A plate heat exchanger sits on its corner in a square casing, which leaves four triangular gas chambers. One chamber on the open side needs a cover with a duct connection.

Datum: the casing's centre.

1. The casing is 719.6 square. The chamber's corners are at (359.8, 0), (359.8, 359.8) and (0, 359.8).
2. All three edges are welded to 2 mm sheet, as the last joint of the casing, from outside only.
3. A duct tube, 104 outside and 100 bore, is welded on at (275, 275).
4. Gas up to 250 °C, with steam, NOx and acid traces, at up to 6 kPa of suction.
5. Two exchangers per machine: 80 a year.

The outline and the port are given, so what remains is the thickness. The largest circle in the triangle has a radius of 105. Taken as a clamped plate of 2 mm, it sees 0.75 × 0.006 × 105² / 2² = 12 MPa, little even for 316L at 250 °C. Sheet of 2 mm also matches the neighbours, so the edges melt evenly when they are welded from outside.

The port is a plain 100 mm hole, equal to the duct's bore. The tube stands on the plate's face, where its outside is open to the torch, and nothing narrows the flow. From the hole to the nearest edges 34.8 mm remain.

A flat laser-cut piece without bends is the cheapest form, and can be trimmed if the casing has pulled in welding.

The model, in CadQuery:

```python
"""Chamber port plate."""

import cadquery as cq

DUCT_BORE = 100
CASING = 719.6
CASING_T = 2
SIDE_PORT = 275


def chamber_plate(*ports):
    """Closes one of the four chambers beside the core's cover."""
    edge = CASING / 2
    plate = (
        cq.Workplane("XY")
        .polyline([(edge, 0), (edge, edge), (0, edge)])
        .close()
        .extrude(CASING_T)
    )
    if ports:
        bores = cq.Workplane("XY").pushPoints(ports).circle(DUCT_BORE / 2).extrude(CASING_T)
        plate = plate.cut(bores)
    return plate


result = chamber_plate((SIDE_PORT, SIDE_PORT))
```
